Valves and a small circuit board sit in a box on a robot's elbow. A fitter needs to reach them from above with ordinary tools, and the opening has to be closed again against coolant mist and chips.

What it mates with:
- A flat steel frame, 260 by 270 mm outside, with a window of 214 by 224 mm.
- Eight captive M4 nuts in that frame, 0.6 mm below its upper face, at x −114, 0 and +114 and y −119, 0 and +119 mm from the window's centre, leaving out the centre itself.
- A flat seal of solid rubber, 1.5 mm thick and squeezed to 1.2 mm, between frame and lid.

It carries nothing, but it shouldn't rattle when the arm moves fast, and it should add little weight so far from the shoulder. Make 200 a year.

This is a plain cover, so it stays a flat sheet: 1.5 mm DC01, laser-cut and powder-coated. It can do without flanges only on a softer seal than the one in the brief, which is asked of the seal's designer below.

At 244 by 254 mm it overlaps the window by 15 mm on each side, which gives the seal a full band to press on. It also stays 8 mm inside the frame's edge, so nothing sticks out over the box. The corners are rounded to 8 mm to spare hands.

Eight 4.5 mm holes match the nuts and lie 8 mm in from the edge. The screws are up to 119 mm apart, which is too far for the seal in the brief. Squeezing solid rubber by a fifth takes about 0.7 MPa, or 10 N per mm of edge on the 15 mm band. Each gap between screws ends at a corner, where nothing keeps the lid from tilting. Under only 1 N/mm, a 30 mm wide strip of the lid therefore bows by 119⁴ / (185 × 210,000 × 8.4) = 0.6 mm between two screws, which is twice the whole squeeze. A solid rubber seal is therefore loose midway between the screws, and mist gets in.

So I ask the seal's designer for closed-cell nitrile sponge instead, with the same outline and holes, 3 mm thick, that gives by a quarter at no more than 0.035 MPa. That is 0.5 N/mm, under which the lid bows 0.3 mm, so about 0.4 mm of the 0.75 mm squeeze is left midway. The screws are tightened until the sponge is about 2.25 mm thick, and thread locker keeps them there. An M4 × 8 screw still reaches 8 − 1.5 − 2.25 − 0.6 = 3.65 mm past the top of its nut. The lid is then pressed all round and can't rattle. It weighs about 244 × 254 × 1.5 mm³ × 7.85 g/cm³ = 0.73 kg. The flat lid is right only for the sponge, so the seal must be changed before the lid is made. The model shows only the lid.

CAD program (CadQuery, mm):

```python
"""Box lid."""

import cadquery as cq

CLEARANCE = {3: 3.4, 4: 4.5, 5: 5.5, 6: 6.6, 8: 9, 10: 11, 12: 13.5, 16: 18}

THIN = 1.5  # stiff enough for a soft sponge seal, not for solid rubber
BOX_LID = (244, 254)
BOX_LID_SPOTS = [(u * (BOX_LID[0] - 16) / 2, v * (BOX_LID[1] - 16) / 2) for u in (-1, 0, 1) for v in (-1, 0, 1) if u or v]

result = (
    cq.Workplane("XY")
    .box(*BOX_LID, THIN, centered=(True, True, False))
    .edges("|Z")
    .fillet(8)
    .faces(">Z")
    .workplane(origin=(0, 0, THIN))
    .pushPoints(BOX_LID_SPOTS)
    .hole(CLEARANCE[4])
)
```
